- Gripping end of a prosthetic thumb. It also serves as the stop when the hand shuts.
- Glued on a metal peg: 6.5 mm across, 12 mm long, its end rounded by 3 mm, with a 45° flare 0.25 mm high at the root. The thumb there is 7 mm thick.
- Meets two finger caps of 11.4 mm diameter, side by side with their middles 13.4 mm apart. They land on its end and must both be touched.
- Load: 90 N pinch, shared by the two; 5 kg must not slip.
- Skin oil, some gear grease, and a glove over it.
- 2,000 a year.

Two fingers 13.4 mm apart would straddle a round tip, so the dome is drawn out by 5 mm across the hand. At its widest it measures 20.2 × 15.2 mm and lies under both finger caps' middles.

It is press moulded in NBR, which grips well and stands oil and grease. A core pin forms the hole. The mould parts at the belly, 8.5 mm from the mouth, where the cap is widest.

The cap is 18 mm long over a 12.1 mm hole. That leaves 5.9 mm of rubber on the end, where the fingers land, to spread the 90 N and give a little as the hand shuts. The sides are at least 4.3 mm thick at the belly and thin toward the mouth, to meet the slender thumb. Drawn out like the belly, the mouth would be 14.2 mm wide across the hand, and a ledge of 3.6 mm on either side of the thumb could catch the glove as it is pulled off. So a 45° cone draws the mouth in to a round of 9 mm. It meets the dome's sides about 5 mm from the mouth, and leaves a step of 1 mm all round the thumb.

The hole is 0.1 mm wider than the peg, for glue, and countersunk to 7.5 mm over the flare.

The model, in FreeCAD:

```python
"""Thumb cap."""

import FreeCAD as App
import Part
from FreeCAD import Vector

THUMB_PEG = (6.5, 12)
PEG_ROOT = 0.5
PEG_END = 3
GLUE_GAP = 0.1
THUMB_CAP, THUMB_CAP_STRETCH = ((4.6, 0), (7, 4), (7.6, 8.5), (6.6, 13.5), (3.8, 17), (0, 18)), 5
THUMB_MOUTH = 9  # round, so that no ledge beside the thumb catches the glove


def sink(d):
    """90 degree countersink, d across at the plane."""
    return Part.makeCone(d / 2, 0, d / 2)


def peg_body(d, length, play=0):
    peg = Part.makeCylinder((d + play) / 2, length + play)
    end = [e for e in peg.Edges if abs(e.CenterOfMass.z - (length + play)) < 1e-6]
    return peg.makeFillet(PEG_END, end)


def cap_body(profile, stretch):
    """A turned dome, its two halves drawn apart along y by the stretch."""
    points = [Vector(x, stretch / 2, z) for x, z in profile]
    foot = Vector(0, stretch / 2, 0)
    spline = Part.BSplineCurve()
    spline.interpolate(Points=points, InitialTangent=points[1] - points[0], FinalTangent=Vector(-1, 0, 0))
    face = Part.Face(Part.Wire([
        spline.toShape(),
        Part.LineSegment(points[-1], foot).toShape(),
        Part.LineSegment(foot, points[0]).toShape(),
    ]))
    turned = face.revolve(foot, Vector(0, 0, 1), 180)
    drawn = face.extrude(Vector(0, -stretch / 2, 0))
    half = turned.multiFuse([drawn, drawn.mirror(Vector(0, 0, 0), Vector(1, 0, 0))]).removeSplitter()
    return half.fuse(half.mirror(Vector(0, 0, 0), Vector(0, 1, 0))).removeSplitter()


cap = cap_body(THUMB_CAP, THUMB_CAP_STRETCH)
# a 45 degree cone draws the stretched dome in to the mouth
cap = cap.common(Part.makeCone(0, 3 * THUMB_MOUTH, 3 * THUMB_MOUTH, Vector(0, 0, -THUMB_MOUTH / 2)))
cap = cap.cut(peg_body(*THUMB_PEG, GLUE_GAP))
cap = cap.cut(sink(THUMB_PEG[0] + 2 * PEG_ROOT))

result = cap
Part.show(result)
```
